Road wheels carry a small tracked machine on the inside of its track. Design one wheel.

Datum: the track's centre plane and the wheel's axis.
- The wheel rolls on steel shoes, 150 mm wide, whose inner face is 71 mm below the axis.
- The track's chain runs along the middle: 40 mm wide over its pins, standing 34 mm above the shoes.
- A fixed 20 mm axle carries two 6204 bearings (47 × 14), which begin at −40 and +26.
- A mud seal, 47 × 10, closes the machine side. Its fixed shield stands at −53. A 47 × 7 cap closes the outer end.
- Wheels follow each other at 166 mm.
- Load: 3 kN when half the machine rests on one wheel, at about 50 rpm.
- Wet clay and stones.
- 1,600 a year.

The chain divides the tread, so the wheel has two rims of 71 mm radius on one hub. The groove between them is 48 mm wide, 4 mm clear of the pins on each side. Its floor has a radius of 31 mm, 6 mm clear of the chain's top.

Grey iron suits a rolling part in grit, and at 1,600 a year a sand-casting pattern pays. Rims and webs are 8 mm thick. The rims are open to the outside, so the pattern draws there along the axis, and mud can fall out. The groove between the rims, 40 mm deep, does not draw: a ring core, held in the mould's joint at the centre plane, forms it. The heavy hub needs a riser on its end.

The bearing seats are bored from both ends, each with a shoulder left by the 40 mm middle bore. Each bore continues outward at the same diameter to take the seal or the cap. The hub wall is 7.5 mm over the bearings. The wheel is 104 mm wide, which leaves 1 mm to the shield.

The part in OpenSCAD (millimetres):

```openscad
// Road wheel.

$fn = 180;

BEARING = [20, 47, 14];  // 6204: bore, outside, width
GRIP = 0.02;
WHEEL_R = 71;
WHEEL_GAP = 24;   // half the room for the chain
WHEEL_HALF = 52;  // half the width
WHEEL_HUB = 31;
WHEEL_SEATS = [-40, 26];
eps = 0.01;

// Room for a bearing, from its floor out to the chamfered mouth on side s.
module seat(outside, floor, s) {
    polygon([
        [0, floor],
        [outside / 2, floor],
        [outside / 2, s * (WHEEL_HALF - 1)],
        [outside / 2 + 1, s * WHEEL_HALF],
        [outside / 2 + 1, s * (WHEEL_HALF + eps)],
        [0, s * (WHEEL_HALF + eps)]
    ]);
}

// A cast wheel from half its section, hub first; the bore takes a seal, two bearings and a cap.
module wheel(bearing, rim) {
    outside = bearing[1] - GRIP;
    width = bearing[2];
    bore = bearing[1] - 7;

    rotate_extrude()
        difference() {
            polygon(concat(
                [[0, -WHEEL_HALF]],
                [for (p = rim) [p[0], -p[1]]],
                [for (i = [len(rim) - 1 : -1 : 0]) rim[i]],
                [[0, WHEEL_HALF]]
            ));
            translate([-eps, -WHEEL_HALF - 1])
                square([bore / 2 + eps, 2 * WHEEL_HALF + 2]);
            seat(outside, WHEEL_SEATS[0] + width, -1);
            seat(outside, WHEEL_SEATS[1], 1);
        }
}

wheel(BEARING, [
    [WHEEL_HUB - 1, WHEEL_HALF],
    [WHEEL_HUB, 35],
    [WHEEL_HUB + 3, 32],
    [WHEEL_R - 12, 32],
    [WHEEL_R - 9, 35],
    [WHEEL_R - 8, WHEEL_HALF],
    [WHEEL_R - 1, WHEEL_HALF],
    [WHEEL_R, WHEEL_HALF - 1],
    [WHEEL_R, WHEEL_GAP],
    [WHEEL_HUB + 3, WHEEL_GAP],
    [WHEEL_HUB, WHEEL_GAP - 3]
]);
```
